A pair of upright plates holds the camera in a quadcopter's nose, one on each side. Design one plate that serves both sides. The datum is the middle of its seats; forward is negative.

1. It stands between a deck and a lid, held 25 mm apart by standoffs.
2. The deck's seat is 9.92 × 2.05 mm and 2.5 mm deep. The lid's opening is 10.25 × 2.25 mm and 3 mm deep. Both are centred on the datum.
3. The plate must stay in the deck with the lid off, must not rattle with it on, and must let the lid lift off by hand.
4. The camera has M2 side screws: a pivot and a locking screw 8 mm behind it. It tilts up at least 20° and must clear the deck. Between the plates the lid is notched, from 9 mm ahead of the datum to the nose, so the camera can rise through it.
5. A circuit board starts 11 mm behind the datum. The frame's nose ends about 30 mm ahead.
6. 4,000 a year, for outdoor use.

Seats about 2 mm wide call for 2 mm sheet: carbon-epoxy with 0/90 plies, routed in one set-up and tumbled to dull its edges.

Both tabs are 10 mm long. That is 0.08 mm tight in the deck, so the plate stays put, and 0.25 mm loose in the lid. They stand 2.2 and 2.7 mm high, short of the bottom of the seat and of the lid's outer face. The shoulders are 25.1 mm apart, 0.1 mm more than the standoffs, so the closed lid clamps them. Reliefs beside each tab let the shoulders sit flat although the cutter leaves a radius.

The pivot is 15 mm forward and 2 mm from mid-height toward the lid, which gives the tilted camera more room above the deck. An arc slot of 8 mm radius and 2.2 mm width allows 25°. The plate runs from 19 mm ahead to 9 mm behind, 2 mm short of the board.

The part in build123d (millimetres):

```python
"""Camera plate."""

from build123d import *

BAY_H = 25
M2_CLEAR = 2.2
CAMERA_T = 2
CAMERA_FRONT, CAMERA_BACK = -19, 9
CAMERA_FRONT_R = 6
TAB_L = 10
DECK_TAB_H, TOP_TAB_H = 2.2, 2.7
TAB_R, RELIEF_W, RELIEF_R = 0.5, 2.5, 1.2
SHOULDER_NIP = 0.1  # the shoulders stand this much higher than the standoffs, so the top plate clamps them
PIVOT = (-15, -2)  # off centre, so that the camera clears the deck at full tilt
TILT_R, TILT_MAX = 8, 25  # arc slot for the screw that locks the camera's angle


def rounded(corners):
    """A polygon from its corners (x, y, radius)."""
    with BuildSketch() as shape:
        Polygon(*[(x, y) for x, y, _ in corners], align=None)
        for x, y, radius in corners:
            if radius:
                fillet(shape.vertices().sort_by_distance((x, y, 0))[0], radius)
    return shape.sketch


def camera_outline():
    """The deck lies toward +y, the top plate toward -y. Each tab has a relief at its root."""
    edge, tab = (BAY_H + SHOULDER_NIP) / 2, TAB_L / 2
    floor = edge - RELIEF_W / 2

    def side(height):
        flank = [(tab + RELIEF_W, edge, 0), (tab + RELIEF_W, floor, RELIEF_R), (tab, floor, RELIEF_R), (tab, edge + height, TAB_R)]
        return [(CAMERA_BACK, edge, TAB_R), *flank, *[(-x, y, radius) for x, y, radius in reversed(flank)], (CAMERA_FRONT, edge, CAMERA_FRONT_R)]

    return rounded(side(DECK_TAB_H) + [(x, -y, radius) for x, y, radius in reversed(side(TOP_TAB_H))])


def tilt_slot():
    with BuildSketch() as slot:
        with BuildLine(mode=Mode.PRIVATE) as path:
            CenterArc(PIVOT, TILT_R, 0, TILT_MAX)
        SlotArc(path.edge(), M2_CLEAR)
    return slot.sketch


with BuildPart() as plate:
    extrude(camera_outline(), CAMERA_T)
    extrude(tilt_slot(), CAMERA_T, both=True, mode=Mode.SUBTRACT)
    with Locations(PIVOT):
        Hole(M2_CLEAR / 2)

result = plate.part
```
